We need the body of a 3 kW servo motor, 5,000 a year. Measure from its front end face and the shaft axis.

- Shields close both ends, 191 mm apart. Each has a 116 mm spigot 7 long and four M5 screws at (±35, ±55), reaching 9 to 10 mm in.
- The wound stator, 116.05 to 116.155 mm across, enters from the front and sits from 27 to 127 mm. It passes 28.5 N m and most of some 275 W of heat.
- A 104 mm brake sits behind it, with a lug reaching 55.5 above the axis.
- On top, a terminal box 56 x 43 is centred at 157.5 mm, with M3 screws at 147.5 and 179.5, 16 either side. Ten wires rise into it near 151. An M4 earth screw sits at 169, 13.5 to one side.
- M8 bolt heads, 13 mm, must pass outside the corners on a 145 mm circle.

Stay within 140 mm square. IP65.

A straight bore 191 mm long with a thin wall suits an extrusion. In a die casting, 1.5° of draft would take 5 mm. I use 6063-T6, sawn, bored from both ends and painted. The bores, both end faces, the threads and the earth lug's seat on top are masked: the fits allow no paint, and the earth needs bare metal.

The section is 124 mm across flats. Notched corners leave over 3 mm round the M8 heads and still keep metal for the M5 threads. Grooves in the flats add cooling surface. The side grooves deepen away from the middle, following a 122 mm circle, so at least 3 mm of wall remains over the 116 bore.

Behind the stator the bore steps down to 114.6, a 0.7 mm shoulder that sets the stack's place. The last 9 mm open to 116 again for the rear spigot. The fit is tight cold, but aluminium outgrows steel by 0.0013 mm per kelvin here, so the stator also needs a heat-curing epoxy.

The flat top gives the M3 screws about 7 mm of thread. A 28 x 24 window passes the wires.

The model, in build123d:

```python
"""Housing. z = 0 is its front end face; it runs toward -z, and y is up.

The X_ values are stations along the shaft, measured from the front shield's flange face, 15 mm ahead of that end face.
"""

import math
from build123d import *

EDGE = 0.5  # lead-in chamfer
PITCH = {3: 0.5, 4: 0.7, 5: 0.8, 6: 1, 8: 1.25}
FRAME, FRAME_FLAT, HOUSING_L = 124, 80, 191
NOTCH, NOTCH_R, RIB_R = 42, 8, 0.6
TOP_GROOVE, TOP_GROOVE_W, TOP_GROOVE_DEPTH = 26.5, 5.5, 4
SIDE_GROOVE, SIDE_GROOVE_W, SIDE_GROOVE_PITCH, SIDE_GROOVES = 10.5, 4.5, 7.5, 4
GROOVE_ROOT_D = 122
BORE = 116
BORE_STEP = 114.6
REAR_SEAT_L = 9
TIE_X, TIE_Y, TIE_DEPTH = 35, 55, 12
LEAD_WINDOW, LEAD_WINDOW_R = (24, 28), 5.5
FLANGE_T = 15
BOX_SCREW_PITCH = 32
BOX_SCREW_X = -6
SHEET, LAMINATIONS = 0.5, 200
STACK = SHEET * LAMINATIONS
X_HOUSING = -FLANGE_T
X_STACK = -42
X_STACK_END = X_STACK - STACK
X_BOX = -172.5
X_WINDOW = -166
X_EARTH = -184
EARTH_Y = 13.5


def corners_of(x, y):
    return [(x, y), (-x, y), (-x, -y), (x, -y)]


def lean(height, angle):
    return height * math.tan(math.radians(angle))


def outline(points, plane=Plane.XY):
    """A face from corners (u, v) or (u, v, radius)."""
    with BuildSketch() as sketch:
        Polygon(*[p[:2] for p in points], align=None)
        for radius in {p[2] for p in points if len(p) > 2}:
            round_ones = [Vector(p[:2]) for p in points if p[2:] == (radius,)]
            fillet([v for v in sketch.vertices() if any((Vector(v) - p).length < 1e-6 for p in round_ones)], radius)
    face = sketch.face()
    return plane * (face if face.normal_at().Z > 0 else -face)


def section(points):
    """A half section from corners (radius, z), to revolve about z."""
    return outline(points, Plane.XZ)


def quartered(quarter):
    """A whole outline from its corners in the first quadrant."""
    half = quarter + [(-x, y, *r) for x, y, *r in reversed(quarter)]
    return half + [(-x, -y, *r) for x, y, *r in half]


def drilled_depth(size, thread):
    return thread + 3 * PITCH[size]


def tapped(size, thread):
    """Half section of a blind tapped hole that goes down from z = 0: thread, tap drill, point."""
    core, deep = (size - PITCH[size]) / 2, drilled_depth(size, thread)
    return [(0, 0), (size / 2, 0), (size / 2, -thread), (core, -thread), (core, -deep), (0, -deep - lean(core, 20))]


def tapped_hole(size, thread):
    with BuildPart() as hole:
        revolve(section(tapped(size, thread)), Axis.Z)
    return hole.part


def facing_down(z):
    return Plane(origin=(0, 0, z), x_dir=(-1, 0, 0), z_dir=(0, 0, -1))


TIES = corners_of(TIE_X, TIE_Y)
BOX_SCREWS = [(BOX_SCREW_X + x, y) for x, y in corners_of(BOX_SCREW_PITCH / 2, BOX_SCREW_PITCH / 2)]


def housing_corners():
    """The extruded section: grooved flats and notched corners."""
    half, flat, quarter = FRAME / 2, FRAME_FLAT / 2, []
    for k in range(SIDE_GROOVES):
        low = SIDE_GROOVE + k * SIDE_GROOVE_PITCH
        high, root = low + SIDE_GROOVE_W, math.sqrt((GROOVE_ROOT_D / 2) ** 2 - low**2)
        quarter += [(half, low, RIB_R), (root, low, RIB_R), (root, high, RIB_R), (half, high, RIB_R)]
    quarter += [(half, flat, RIB_R), (NOTCH, NOTCH, NOTCH_R), (flat, half, RIB_R)]
    outer, root = TOP_GROOVE + TOP_GROOVE_W, half - TOP_GROOVE_DEPTH
    quarter += [(outer, half, RIB_R), (outer, root, RIB_R), (TOP_GROOVE, root, RIB_R), (TOP_GROOVE, half, RIB_R)]
    return quartered(quarter)


STATOR_STOP = X_STACK_END - X_HOUSING
HOUSING_FRONT_BORE = [(BORE / 2 + EDGE, 0), (BORE / 2, -1), (BORE / 2, STATOR_STOP), (BORE_STEP / 2, STATOR_STOP)]
HOUSING_REAR_BORE = [(BORE / 2 + EDGE, -HOUSING_L), (BORE / 2, 1 - HOUSING_L), (BORE / 2, REAR_SEAT_L - HOUSING_L),
                     (BORE_STEP / 2, REAR_SEAT_L - HOUSING_L)]
HOUSING_TOP = Plane(origin=(0, FRAME / 2, -X_HOUSING), x_dir=(0, 0, 1), z_dir=(0, 1, 0))  # its x is the station
HOUSING_BOX_HOLES = [(X_BOX + x, y) for x, y in BOX_SCREWS]

with BuildPart() as part:
    extrude(outline(housing_corners()), -HOUSING_L)
    revolve(section([(0, 0), *HOUSING_FRONT_BORE, *reversed(HOUSING_REAR_BORE), (0, -HOUSING_L)]), Axis.Z, mode=Mode.SUBTRACT)
    with Locations(Plane.XY, facing_down(-HOUSING_L)), Locations(*TIES):
        add(tapped_hole(5, TIE_DEPTH), mode=Mode.SUBTRACT)
    with BuildSketch(HOUSING_TOP):
        with Locations((X_WINDOW, 0)):
            RectangleRounded(LEAD_WINDOW[1], LEAD_WINDOW[0], LEAD_WINDOW_R)
        with Locations(*HOUSING_BOX_HOLES):
            Circle(3 / 2)
        with Locations((X_EARTH, EARTH_Y)):
            Circle(4 / 2)
    extrude(amount=-FRAME / 4, mode=Mode.SUBTRACT)

result = part.part
```
